Needed: 20,000 a year of the upper half of a show drone's body, which closes it against dew and carries a light, a receiver board and the power button. From the body's centre (y toward the tail) and the ground, in mm, it meets the lower half at height 94, with 2 mm screws from below, through posts that end at 92, at (±65.9, ±64.3) and (±42.7, ±38.1); holds a light's metal pan, 61 x 68, with its face at 122.5 and screws at (±18, ±21) and a 4.4 hole at (-8, 0) for the stub that takes this part's sprue, a five-wire plug passing at (24.7, 0) and a coax at the centre; and hangs a 44 x 36 board at (±18, ±13), top at 105.7. An M5 button faces the tail at (18, 41, 99.5) and takes a 50 N thumb; a 23.5 x 15.8 hatch with an M3 screw closes the front; motors 22.4 across rise through it at (±78.5, ±78.5); two flat harnesses hang inside its side walls and must stay out of the joint. A latch 17 wide, its top at 92.8, comes out of the lower half under the tail, and a 16 x 10.5 label goes on the +x side.

PC-ABS, injection moulded with 1.3 mm walls, gives a stiff cover with all its seats in one piece. One slide forms part of the hatch's recess and another the button's hole. The label's recess, 0.2 mm deep, lies on a sloping side, where there is no slide. Cut square to that side, its upper edge would undercut the mould by 0.15 mm, so the recess's edges flare by 50 degrees, which leans the upper one 1.4 degrees back from upright.

The joint is a step 0.6 mm wide and 1.1 mm high, which locates the halves and makes a longer way in for water. Bosses inside the arms take the screws from below, so none shows on top, and a spine joins each pair.

On the deck, a low wall carries a gasket inside the light's pan, and four shoulders hold the pan up. Spigots on them pass through it, so the screws clamp the light board on plastic and not on its soft pad.

The button sits in a block 9 mm deep, which spreads the thumb's push into the wall. Behind the hatch a 7 mm boss holds a 4 mm threaded insert. Two tongues hang 8 mm below the joint; the harnesses are taped into them and can't be pinched as the body closes.

The part in build123d (millimetres):

```python
"""Upper shell."""

import functools
import math
from build123d import *

MOTOR = 78.5
CORNERS = [(-1, -1), (1, -1), (1, 1), (-1, 1)]  # rotors 1 to 4
WALL, RIB, DRAFT = 1.3, 0.9, 1
FLOOR, SPLIT, DECK, SKIRT = 37, 94, 113, 3  # heights of the belly's floor, the shell joint and the top deck
LIP, LIP_HIGH, LIP_PLAY = 0.6, 1, 0.1  # stepped shell joint
WAIST = (47, 10, 42, 13, 45, 7, 4, 5.5)
CHIN, CHIN_Z = (45.3, 10.5, 41, 13, 41.5, 8, 4.4, 5.3), 72
BELLY = (36.5, 12, 38, 13, 35, 10, 5.5, 5)
FACET_TOP = (36, 56)  # degrees round the deck at which the side and end facets stop
LEDGE = 0.3
ARM_ANGLE, ARM_FULL = 48.5, 2.2
ARM_ROWS = [(2, 11.3, 6.7, 7), (6, 11.3, 6.7, 7), (11, 9.9, 6.7, 7), (16, 8.1, 6.7, 7), (22, 7.5, 6.7, 7.2), (30, 7.8, 7, 7.6), (40, 8.5, 7.6, 8.7), (58, 10.1, 9.2, 11.5)]
ARM_BLEND, ARM_SINK = 6, 0.7  # how far the arm's root spreads over the body, and how deep it runs in
POD_R, POD_HIGH = 13.5, 6  # its bore stands 0.9 off the motor's can
POD_DEEP = 8
POD_FLOOR = 2
SEAT = SPLIT - POD_DEEP + POD_FLOOR
SHELL_SCREWS, SHELL_MEET = (19, 54), SPLIT - 2  # distances from the motor, and where the bosses meet
SPINE_CLEAR = 0.8
BOSS_D = 4.4
PILOT_D = 1.6
CLEAR_D = 2.2
WELL_D = 4.2
PILOT_DEEP = 5.2
COVER_HALF = (30.5, 34)
COVER_FULL = 3.2
RING_INSET = 1.5
RING_HIGH = 2.5
LIGHT_SCREWS = (18, 21)
SPREADER = 0.5
SPREADER_HIGH = 10
HEAT_PAD_GAP = 0.4
BOARD = 1.2
LIGHT_STACK, LIGHT_RISE = SPREADER + HEAT_PAD_GAP + BOARD, SPREADER_HIGH - SPREADER
LIGHT_TOP = DECK + LIGHT_RISE
SPIGOT_D = 3.8
SPIGOT_HIGH = SPREADER + HEAT_PAD_GAP
SPRUE_X = -8
LIGHT_WELL = LIGHT_TOP - 3
LEAD_X = 24.7
LEAD_SLOT = (5, 10)
COAX_HOLE = 4
HATCH_WIDE, HATCH_SPAN, HATCH_R, HATCH_THICK, HATCH_PLAY = (19, 23.5), (-7.5, 8.3), 2.8, 1.2, 0.25
HATCH_SCREW = -0.8
HATCH_WINDOW = (6.6, 4.6, 10)
HATCH_BOSS = 7
INSERT_LONG = 4
HATCH_LAND = (5.6, 0.7)
HATCH_DEEP = HATCH_THICK + HATCH_LAND[1]
LABEL, LABEL_MARGIN = (16, 10.5, 0.2), 0.4
BUTTON_X = 18
BUTTON_FACE = 41
BUTTON_SEAT = 3.8
BUTTON_D = 6.6
BUTTON_Z = SPLIT + 5.5
BUTTON_PANEL = 9
BUTTON_HOLE = 5.2
LATCH_WIDE = 17
RTK_Z = 104.5
RTK_SCREWS = (18, 13)
LOOP = [(37.5, -4), (37.5, -10), (31, -27), (37.6, -27), (39.4, -15), (39.4, 1)]
LOOP_YS = {1: -1.5, -1: 5}
LOOP_BORE = (6.2, 0.9)
LOOP_WALL = 0.2
TONGUE_DEEP = 8
TONGUE_FLANGE = 1.3
UP = (Align.CENTER, Align.CENTER, Align.MIN)
DOWN = (Align.CENTER, Align.CENTER, Align.MAX)
CUT = Mode.SUBTRACT


def tan(degrees):
    return math.tan(math.radians(degrees))


def polar(r, degrees):
    return r * math.cos(math.radians(degrees)), r * math.sin(math.radians(degrees))


def level(z):
    return Plane.XY.offset(z)


def square(x, y):
    return [(a * x, b * y) for a, b in CORNERS]


def both_sides(points):
    """An outline from its right half."""
    return list(points) + [(-x, y) for x, y in reversed(points)]


def on_arm(corner, back, across=0):
    """The place that lies back from a motor along its arm, and across it toward the nose or tail."""
    c, s = polar(1, ARM_ANGLE)
    return corner[0] * (MOTOR - back * c - across * s), corner[1] * (MOTOR - back * s + across * c)


def four(front, rear=None):
    """The shapes of the two left arms, and their mirror images on the right ones."""
    left = [front, front.mirror(Plane.XZ) if rear is None else rear]
    return left + [s.mirror(Plane.YZ) for s in left]


def posts(places, d, tip, root, draft=DRAFT):
    """Drafted round bosses, or the holes of core pins: d across at the height tip, and wider toward root."""
    high = abs(root - tip)
    return [Solid.make_cone(d / 2, d / 2 + high * tan(draft), high, Plane((x, y, tip), z_dir=(0, 0, root - tip))) for x, y in places]


def rib(a, b, tip, root, thick=RIB):
    """A drafted rib from a to b, so thick at the height tip."""
    along, grow = Vector(*b) - Vector(*a), 2 * abs(root - tip) * tan(DRAFT / 2 + 0.1)
    middle = (Vector(*a) + Vector(*b)) / 2
    ends = [Wire.make_rect(along.length + g, thick + g, Plane(middle + Vector(0, 0, z), x_dir=along, z_dir=(0, 0, 1))) for z, g in ((tip, 0), (root, grow))]
    return Solid.make_loft(ends, ruled=True)


def even(rows, count):
    """Rows at even steps, on curves that pass through the given ones and never overshoot them."""
    steps = [math.hypot(b[0] - a[0], max(abs(v - u) for u, v in zip(a[1:], b[1:]))) for a, b in zip(rows, rows[1:])]
    rates = [[(v - u) / h for u, v in zip(a, b)] for a, b, h in zip(rows, rows[1:], steps)]
    slopes = [rates[0], *([2 * p * q / (p + q) if p * q > 0 else 0 for p, q in zip(a, b)] for a, b in zip(rates, rates[1:])), rates[-1]]
    out = []
    for i in range(count):
        s, k = i * sum(steps) / (count - 1), 0
        while k < len(steps) - 1 and s > steps[k]:
            s, k = s - steps[k], k + 1
        t, h = s / steps[k], steps[k]
        out.append([(1 + 2 * t) * (1 - t) ** 2 * a + t * (1 - t) ** 2 * h * p + t * t * (3 - 2 * t) * b + t * t * (t - 1) * h * q
                    for a, b, p, q in zip(rows[k], rows[k + 1], slopes[k], slopes[k + 1])])
    return out


def squircle(half, z, inset=0):
    """The light's rounded square, in eight edges: a side, a corner, an end, a corner and so on."""
    a, b = half[0] - inset, half[1] - inset

    def at(degrees):
        c, s = polar(1, degrees)
        r = (abs(c / a) ** COVER_FULL + abs(s / b) ** COVER_FULL) ** (-1 / COVER_FULL)
        return Vector(r * c, r * s, z)

    p, q = FACET_TOP
    marks = [-p, p, q, 180 - q, 180 - p, 180 + p, 180 + q, 360 - q, 360 - p]
    return Wire([Edge.make_spline([at(u + (v - u) * k / 8) for k in range(9)], [at(t + 0.01) - at(t - 0.01) for t in (u, v)]) for u, v in zip(marks, marks[1:])])


def frustum(*wires):
    return Solid.make_loft(wires, ruled=True)


def outline(sizes, z, inset=0):
    """The body's plan, in eight edges that match the squircle's: four flats and four bulged corners."""
    nose, nose_flat, tail, tail_flat, side, side_flat, front_bulge, rear_bulge = sizes
    x, y = side - inset, side_flat - inset / 4
    rear, front = (tail_flat - inset / 4, tail - inset), (nose_flat - inset / 4, inset - nose)
    points = [Vector(*p, z) for p in ((x, -y), (x, y), rear, (-rear[0], rear[1]), (-x, y), (-x, -y), (-front[0], front[1]), front, (x, -y))]
    bulges = (0, rear_bulge, 0, rear_bulge, 0, front_bulge, 0, front_bulge)
    return Wire([Edge.make_three_point_arc(p, (p + q) / 2 + (q - p).normalized().cross(Vector(0, 0, bulge - inset / 10)), q) if bulge else Edge.make_line(p, q)
                 for p, q, bulge in zip(points, points[1:], bulges)])


def arch(end, way, back, half, high):
    """Thirteen points over the upper (1) or lower (-1) half of the front (-1) or rear (1) left arm."""
    points = []
    for k in range(13):
        c, s = polar(1, 15 * k)
        r = (abs(c) ** ARM_FULL + abs(s) ** ARM_FULL) ** (-1 / ARM_FULL)
        points.append(Vector(*on_arm((1, end), back, r * c * (half - r * s * high * tan(2 * DRAFT))), SPLIT + way * r * s * high))
    return points


@functools.cache
def arm_arches(end, way, inset):
    """The arm's sections from the pod inward. The last six bend out along the body: the blend at its root."""
    rows = even(ARM_ROWS, 20)
    near = [(rows[max(k - 1, 0)], rows[min(k + 1, len(rows) - 1)]) for k in range(len(rows))]
    arches = [arch(end, way, r[0] + inset / 4, *(r[i] - inset * math.hypot(1, (b[i] - a[i]) / (b[0] - a[0])) for i in (1, 2 if way > 0 else 3))) for r, (a, b) in zip(rows, near)]

    def meet(start, along):
        return min(hull(way, inset).find_intersection_points(Axis(start + Vector(0, 0, way * 0.01), along)), key=lambda hit: (hit[0] - start).length)

    curves, middle = [], (arches[-1][0] + arches[-1][-1]) / 2
    for k, (before, start) in enumerate(zip(*arches[-2:])):
        knee, normal = meet(start, start - before)
        if k in (0, 12):
            normal = Vector(normal.X, normal.Y, 0).normalized()
        spread = (start - middle - normal * (start - middle).dot(normal)).normalized() * (ARM_BLEND + inset / 2)
        curves.append((start, knee, meet(knee + spread, normal)[0] - normal * ARM_SINK))
    for t in (0.18, 0.37, 0.55, 0.72, 0.87, 1):
        points = [a * (1 - t) ** 2 + b * 2 * t * (1 - t) + c * t * t for a, b, c in curves]
        arches.append([Vector(p.X, p.Y, p.Z if 0 < k < 12 else SPLIT) for k, p in enumerate(points)])
    return arches


@functools.cache
def arm(end, way, inset=0):
    """Half of a left arm as a solid. With an inset: its room, which reaches past the joint."""
    past, sections = 1.5 * bool(inset), []
    for points in (*arm_arches(end, way, inset), arch(end, way, 90, 9, 8)):
        inward = (points[-1] - points[0]).normalized()
        ways = [(inward * tan(2 * DRAFT) + Vector(0, 0, way * sign)) * abs(points[k].Z - SPLIT) for sign, k in ((1, 1), (-1, 11))]
        drop, flare = Vector(0, 0, -way * past), inward * past * tan(DRAFT)
        foot = [points[-1], points[-1] + drop + flare, points[0] + drop - flare, points[0]] if past else [points[-1], points[0]]
        sections.append(Wire([Edge.make_spline(points, ways, parameters=list(range(13)), scale=False), *(Edge.make_line(p, q) for p, q in zip(foot, foot[1:]))]))
    return Solid(Shell([Face(sections[0]), *Shell.make_loft(sections[:-1]).faces(), *Shell.make_loft(sections[-2:], ruled=True).faces(), Face(sections[-1])]))


def arms(way, inset=0):
    return four(arm(-1, way, inset), arm(1, way, inset))


@functools.cache
def hull(way, inset=0):
    """The faceted centre above (1) or below (-1) the joint. With an inset: its room, which reaches past the joint."""
    past, lean = 2 * bool(inset), tan(2 * DRAFT)
    rim = outline(WAIST, SPLIT - way * past, inset - past * lean)
    knee = outline(WAIST, SPLIT + way * (SKIRT - inset * 0.4), inset + SKIRT * lean)
    if way > 0:
        return frustum(rim, knee, squircle(COVER_HALF, DECK - inset, inset * 0.75 - LEDGE))
    return frustum(rim, knee, outline(CHIN, CHIN_Z, inset), outline(BELLY, FLOOR + inset, inset * 0.8))


def pod(way):
    """The round end of the front left arm."""
    high, edge = (POD_HIGH, 0.6) if way > 0 else (POD_DEEP, 2)
    with BuildPart() as end:
        add(posts([(MOTOR, -MOTOR)], 2 * (POD_R - high * tan(DRAFT)), SPLIT + way * high, SPLIT))
        fillet(end.edges().sort_by(Axis.Z)[-1 if way > 0 else 0], edge)
    return end.part.solid()


def pod_rooms(way, inset=WALL):
    """The bores that the motors stand in."""
    tip = SPLIT + POD_HIGH + 2 if way > 0 else SEAT + inset - WALL
    return posts(square(MOTOR, MOTOR), 2 * (POD_R - inset - abs(tip - SPLIT) * tan(DRAFT)), tip, SPLIT - 2.5 * way)


@functools.cache
def skin(way):
    """The solid outside of the upper (1) or lower (-1) shell."""
    return hull(way).fuse(*arms(way)).fuse(*four(pod(way)))


def joint_plan(inset, z):
    """The outline of the shell joint, moved in."""
    strips = []
    for end in (-1, 1):
        edges = [[Vector(points[k].X, points[k].Y) for points in arm_arches(end, -1, inset)] for k in (0, -1)]
        strips.append(Face(Wire([*(Edge.make_spline(e) for e in edges), *(Edge.make_line(edges[0][k], edges[1][k]) for k in (0, -1))])))
    with BuildSketch() as plan:
        add([Face(outline(WAIST, 0, inset)), *four(*strips)])
        with Locations(*square(MOTOR, MOTOR)):
            Circle(POD_R - inset)
    return plan.face().translate((0, 0, z))


def facet(low, high, outward):
    """The plane in the middle of a facet, with y up its slope; low and high are its edges' distances from the axis."""
    out, low = Vector(*outward), low - SKIRT * tan(2 * DRAFT)
    normal = out * (DECK - SPLIT - SKIRT) + Vector(0, 0, low - high - LEDGE)
    return Plane(out * (low + high + LEDGE) / 2 + Vector(0, 0, (DECK + SPLIT + SKIRT) / 2), x_dir=Vector(0, 0, 1).cross(out), z_dir=normal)


HATCH = facet(WAIST[0], COVER_HALF[1], (0, -1))
SIDE_FACET = facet(WAIST[4], COVER_HALF[0], (1, 0))
BUTTON = Plane((BUTTON_X, BUTTON_FACE, BUTTON_Z), x_dir=(1, 0, 0), z_dir=(0, 1, 0))
SHELL_BOSSES = [on_arm(c, back) for c in CORNERS for back in SHELL_SCREWS]


def hatch_plan(grow=0):
    with BuildSketch() as plan:
        Polygon(*both_sides([(HATCH_WIDE[0] / 2 + grow, HATCH_SPAN[0] - grow), (HATCH_WIDE[1] / 2 + grow, HATCH_SPAN[1] + grow)]), align=None)
        fillet(plan.vertices(), HATCH_R + grow)
    return plan.sketch


def hatch_opening(reach):
    """The hatch's recess and its two service windows."""
    apart, wide, long = HATCH_WINDOW
    with BuildPart() as opening:
        with BuildSketch(HATCH.offset(-HATCH_DEEP)):
            add(hatch_plan(HATCH_PLAY))
        extrude(amount=reach)
        with BuildSketch(HATCH.offset(-HATCH_DEEP)):
            with Locations((-apart, 1), (apart, 1)):
                RectangleRounded(wide, long, 1)
        extrude(amount=-WALL)
    return opening.part


def locating_ring(z, way):
    """The low wall that carries the gasket inside a heat spreader's skirt"""
    top = z + way * RING_HIGH
    return frustum(squircle(COVER_HALF, z - way * 0.3, RING_INSET - 0.03), squircle(COVER_HALF, top, RING_INSET + 0.05)).cut(
        frustum(squircle(COVER_HALF, z - way * 0.5, RING_INSET + 1.1), squircle(COVER_HALF, top + way * 0.2, RING_INSET + 1)))


def button_block(half, near, far, tip, root):
    """A drafted block round the button, between two depths behind its face."""
    y = BUTTON_FACE - (near + far) / 2
    return rib((BUTTON_X - half, y), (BUTTON_X + half, y), tip, root, far - near)


def light_seats(seat, wall, way, d):
    """Shoulders for the heat spreader, with spigots through it and its soft pad: the screws clamp the board on these. The fifth takes the sprue."""
    return posts(square(*LIGHT_SCREWS), d, seat, wall - way * 0.3) + posts(square(*LIGHT_SCREWS) + [(way * SPRUE_X, 0)], SPIGOT_D, seat + way * SPIGOT_HIGH, wall - way * 0.3)


TONGUE_X, TONGUE_HALF = LOOP[-1][0] + LOOP_BORE[1] / 2 + LOOP_WALL, LOOP_BORE[0] / 2 + LOOP_WALL + 0.2 + RIB


def loop_tongues():
    """A channel on each side, which hangs past the joint between a harness and the wall. The harness is taped into it, and so can't get into the joint"""
    tip, tongues = SPLIT - TONGUE_DEEP, []
    for side, y in LOOP_YS.items():
        back, flange = side * (TONGUE_X + RIB / 2), TONGUE_HALF - RIB / 2
        web = rib((back, y - flange), (back, y + flange), tip, DECK)
        tongues.append(web.fuse(*(rib((side * (TONGUE_X - TONGUE_FLANGE), v), (side * (TONGUE_X + RIB - 0.1), v), tip + 1, DECK) for v in (y - flange, y + flange))))
    keep = hull(1, WALL / 2).fuse(Solid.make_box(2 * (WAIST[4] - 2), 30, TONGUE_DEEP + 1, Plane((2 - WAIST[4], -15, tip - 1))))
    return [tongue & keep for tongue in tongues]


@functools.cache
def upper_shell_moulding():
    def on_hatch(up, out):
        return tuple(HATCH.from_local_coords((0, up, out)))[1:]

    with BuildPart() as pads:  # backing for the hatch's recess, its insert and the button
        low, high = on_hatch(-9.5, -HATCH_DEEP - WALL), on_hatch(9.8, -HATCH_DEEP - WALL)
        with BuildSketch(Plane.YZ):
            Polygon((-WAIST[0], low[1]), low, high, (high[0], DECK), (-WAIST[0], DECK), align=None)
        extrude(amount=HATCH_WIDE[1] / 2 + 1.2, both=True)
        deep = -HATCH_DEEP - INSERT_LONG
        low, high = on_hatch(HATCH_SCREW - HATCH_BOSS / 2, deep), on_hatch(HATCH_SCREW + HATCH_BOSS / 2, deep)
        with BuildSketch(Plane.YZ):
            Polygon(on_hatch(HATCH_SCREW - HATCH_BOSS / 2, -HATCH_DEEP - 0.8), low, high, (high[0] - 0.2, high[1] + 7.5), align=None)
        extrude(amount=HATCH_BOSS / 2, both=True)
        add(button_block(BUTTON_SEAT - 0.3, 1, BUTTON_PANEL - 0.08, SPLIT + LIP_HIGH + 0.5, DECK))
        add(hull(1, WALL / 2), mode=Mode.INTERSECT)
    with BuildPart() as shell:
        add(skin(1))
        add(button_block(BUTTON_SEAT, 0, BUTTON_PANEL, BUTTON_Z + BUTTON_SEAT, SPLIT))
        with BuildSketch(level(SPLIT)):  # brow over the latch
            with Locations((0, WAIST[2] - 1)):
                Rectangle(LATCH_WIDE, 2.4)
        extrude(amount=SKIRT + 2, taper=2 * DRAFT)
        add([hull(1, WALL), *arms(1, WALL), *pod_rooms(1)], mode=CUT)
        add([pads.part, button_block(BUTTON_SEAT - 0.4, 0.5, 5, SPLIT + LIP_HIGH + 0.5, BUTTON_Z + BUTTON_SEAT - 0.5)])
        extrude(joint_plan(LIP, SPLIT - 1), amount=1 + LIP_HIGH + LIP_PLAY, dir=(0, 0, 1), mode=CUT)
        add(hatch_opening(4), mode=CUT)
        with BuildSketch(SIDE_FACET.offset(-LABEL[2])):  # recess for the label; its edges flare, so that the upper one leans just back from upright and leaves the mould
            RectangleRounded(*(a + 2 * LABEL_MARGIN for a in LABEL[:2]), 0.8 + LABEL_MARGIN)
        extrude(amount=2 * LABEL[2], taper=-50, mode=CUT)
        with Locations(BUTTON):
            Cylinder(BUTTON_HOLE / 2, BUTTON_PANEL + 1, align=DOWN, mode=CUT)
            Cylinder(BUTTON_D / 2 + 0.1, 2, align=UP, mode=CUT)
        # Spine and screw bosses of each arm
        spine = rib(on_arm((1, 1), SHELL_SCREWS[0]), on_arm((1, 1), SHELL_SCREWS[1]), SPLIT + SPINE_CLEAR, DECK - 6)
        bosses = posts([on_arm((1, 1), back) for back in SHELL_SCREWS], BOSS_D, SHELL_MEET, DECK - 6)
        keep = arm(1, 1, WALL / 2).fuse(*posts([on_arm((1, 1), back) for back in SHELL_SCREWS], 2 * BOSS_D, SHELL_MEET - 1, SPLIT + 1))
        add(four((spine.fuse(*bosses) & keep).solid()))
        add(posts(SHELL_BOSSES, PILOT_D, SHELL_MEET + PILOT_DEEP + 1.5, SHELL_MEET, 0.5), mode=CUT)
        add(loop_tongues())
        # Deck: seats of the upper light, posts of the RTK board, ways for the leads
        add([locating_ring(DECK, 1), *light_seats(LIGHT_TOP, DECK, 1, WELL_D + 2.2), *posts(square(*RTK_SCREWS), BOSS_D, RTK_Z + BOARD, DECK - 0.6)])
        add(posts(square(*RTK_SCREWS), PILOT_D, RTK_Z + BOARD + PILOT_DEEP + 0.6, RTK_Z + BOARD, 0.5), mode=CUT)
        add(posts(square(*LIGHT_SCREWS), WELL_D, LIGHT_WELL, DECK - WALL - 0.2) + posts(square(*LIGHT_SCREWS), CLEAR_D, LIGHT_WELL - 0.2, LIGHT_TOP + LIGHT_STACK, 0.5), mode=CUT)
        with BuildSketch(level(DECK - WALL - 0.2)):
            Circle(COAX_HOLE / 2)
            with Locations((LEAD_X, 0)):
                RectangleRounded(*LEAD_SLOT, 1)
        extrude(amount=WALL + 0.4, mode=CUT)
    return shell.part


with BuildPart() as shell:
    add(upper_shell_moulding())
    with Locations(HATCH.location * Pos(0, HATCH_SCREW)):  # for the M3 insert
        Cylinder(2, HATCH_DEEP + INSERT_LONG + 1.5, align=DOWN, mode=CUT)

result = shell.part
```
